The underside of our 250 g toy needs a closed bottom that it stands on. Two shell halves meeting at y = 0 close round it from front and back.

Heights are from the table; ovals are width x depth. The shells' lower edge is an oval of 76 x 58.6 at height 7. Their floor leaves an opening of 71 x 53.6, with its upper face at 8.7. Both faces rise by 0.6 degrees away from y = 0. A round microphone boot, 8.2 across and centred 13.1 high, hangs over the front edge.

Underneath go a self-adhesive foot ring, 59.4 x 48.8, 4 wide and 1 thick, which touches the table, and a label of 30 x 15 x 0.1. The toy must not rock on its base, even after drops from 0.85 m, and a child may pull at the base with 90 N. Production is 50,000 a year.

The closing shells can hold this part if it has a neck and a flange. The neck clears the opening by 0.2. The flange, from 9.2 to 10.2 high, reaches 0.9 over the floor, which needs a pull test. That makes an undercut, so the ABS moulding needs two side slides.

To stop rocking, the shells stand on two defined seats, front and rear, that slope with their 0.6 degree draft. Elsewhere the shoulder is 0.2 lower. Eight small crush ribs under the flange press on the floor and take up the remaining play. Cap and shells are each good to 0.1, so the ribs bite by 0.2. With a bite of only 0.08, up to 0.12 of play could remain and the toy could rock.

The dish has a bottom about 1.9 thick and a rounded lower edge. A groove 0.4 deep locates the foot ring, which then stands 0.6 below the cap, so only the ring touches the table. The label has its own shallow recess. A 12 mm notch clears the microphone boot. I repeat it at the rear, so the cap fits either way round.

CAD program (CadQuery, mm):

```python
"""Base cap."""

import math
import cadquery as cq

SIDES = (1, -1)
DRAFT = 0.6
PLAY = 0.2  # between two mouldings, each good to 0.1
CRUSH, CRUSH_R = 0.2, 0.6  # the crush ribs' bite, which covers 0.1 on the cap and 0.1 on the shells, and their radius
SEAM_Z, SEAM_A, SEAM_B = 7, 38, 29.3
BASE_OUT = [(0.6, 30.4, 25.1), (1.3, 32.8, 26.5), (2.6, 34.9, 27.6), (4.6, 36.7, 28.5), (7.3, 38.1, 29.3)]
BASE_IN = [(2.5, 30.5, 23.6), (3.3, 32.4, 24.6), (5, 33.6, 25.1), (7.5, 34, 25.35), (11, 34.2, 25.5)]
BASE_GAP = 0.2
FLOOR_Z = 8.7
BASE_NECK = 2.7
BASE_FLANGE = 1.6
BASE_FLANGE_Z = (9.2, 10.2)
BASE_NOTCH = 12
BASE_SEAT, BASE_SEAT_Y, BASE_RIBS_Y = 0.7, 14, (16, 24)  # the shells stand on a seat at the front and one at the back, held down by crush ribs
FOOT, FOOT_W, FOOT_T = (29.7, 24.4), 4, 1
LABEL = (30, 15, 0.1)


def tan(degrees):
    return math.tan(math.radians(degrees))


def oval_ring(outer, width, thickness):
    return cq.Workplane("XY").ellipse(*outer).ellipse(*(v - width for v in outer)).extrude(thickness)


def dish(rows):
    wires = [
        cq.Wire.makeEllipse(a, b, cq.Vector(0, 0, z), cq.Vector(0, 0, 1), cq.Vector(1, 0, 0))
        for z, a, b in rows
    ]
    return cq.Workplane(obj=cq.Solid.makeLoft(wires))


def base_disc(inset, z0, z1):
    return cq.Workplane("XY").workplane(offset=z0).ellipse(SEAM_A - inset, SEAM_B - inset).extrude(z1 - z0)


def below(z):
    """All that lies under the level floors of both halves, which rise by the draft from z at the parting."""
    reach = 2 * SEAM_A
    rise = reach * tan(DRAFT)
    return (
        cq.Workplane("YZ")
        .polyline([(-reach, -reach), (reach, -reach), (reach, z + rise), (0, z), (-reach, z + rise)])
        .close()
        .extrude(reach, both=True)
    )


def base_notch():
    """It clears the microphone's boot, either way round"""
    return (
        cq.Workplane("XY")
        .workplane(offset=FLOOR_Z - 0.3)
        .box(BASE_NOTCH, 2 * SEAM_B, 3, centered=(True, True, False))
    )


bottom, shoulder = BASE_OUT[0][0], SEAM_Z - BASE_GAP
seats = (  # they slope as the shells' underside does
    base_disc(BASE_SEAT, shoulder, FLOOR_Z)
    .intersect(below(SEAM_Z))
    .cut(cq.Workplane("XY").box(3 * SEAM_A, 2 * BASE_SEAT_Y, 3 * FLOOR_Z))
)
ribs = (
    cq.Workplane("YZ")
    .pushPoints([(s * y, FLOOR_Z + y * tan(DRAFT) - CRUSH + CRUSH_R) for y in BASE_RIBS_Y for s in SIDES])
    .circle(CRUSH_R)
    .extrude(SEAM_A, both=True)
    .intersect(base_disc(BASE_FLANGE + PLAY, shoulder, BASE_FLANGE_Z[1]))
)
label_recess = (
    cq.Workplane("XY")
    .box(LABEL[0] + 1, LABEL[1] + 1, bottom + 2 * LABEL[2], centered=(True, True, False))
    .edges("|Z")
    .fillet(2)
)
cap = (
    dish(BASE_OUT)
    .intersect(below(shoulder))
    # neck and flange, which the shells close round
    .union(base_disc(BASE_NECK, shoulder - 1, BASE_FLANGE_Z[0]))
    .union(base_disc(BASE_FLANGE, *BASE_FLANGE_Z))
    .union(seats)
    .union(ribs)
    .cut(dish(BASE_IN))
    .cut(base_notch())
    # recesses for foot and label
    .cut(oval_ring([v + PLAY for v in FOOT], FOOT_W + 2 * PLAY, FOOT_T))
    .cut(label_recess)
)

result = cap
```
